A brake cable's outer sheath needs a fixed end on the frame of an exercise machine. The sheath ends in a standard M6 cable adjuster, which screws in from above and has 12 mm of thread.

The place is between two upright legs of 25 mm square steel tube, whose inner faces are 60 mm apart. The adjuster stands upright midway between them, 4.5 mm ahead of the legs' centre line. The cable pulls with about 45 N. The adjuster is turned now and then to set the brake, so its thread has to last. The frame is welded steel and is powder coated afterwards. 10,000 a year.

The simplest part is a flat plate that bridges the two legs and is welded to both. I stamp it from S235 steel, which welds to the frame, 60 mm long to fill the gap and 26 mm wide. With the adjuster at its centre, about 15 mm of flat edge meets each tube between the rounded corners, enough for a weld at this load.

Strength doesn't set the thickness. Even as a beam resting on its ends, with 45 N in the middle, it sees less than 6 MPa. The thread sets it: 6 mm gives six full turns of M6, so no nut or insert is needed. The hole is tapped right through, and plugged while the frame is coated. The corners are rounded by 3 mm.

The part in CadQuery (millimetres):

```python
"""Cable bracket."""

import cadquery as cq

BASE_W = 60
CABLE_BRACKET = dict(t=6, w=26, r=3, thread=6, at=[(0, 0)])


def tapped_plate(t, w, r, thread, at):
    return (
        cq.Workplane("XY")
        .box(w, BASE_W, t, centered=(True, True, False))
        .edges("|Z")
        .fillet(r)
        .faces(">Z")
        .workplane(origin=(0, 0, t))
        .pushPoints(at)
        .hole(thread)
    )


result = tapped_plate(**CABLE_BRACKET)
```
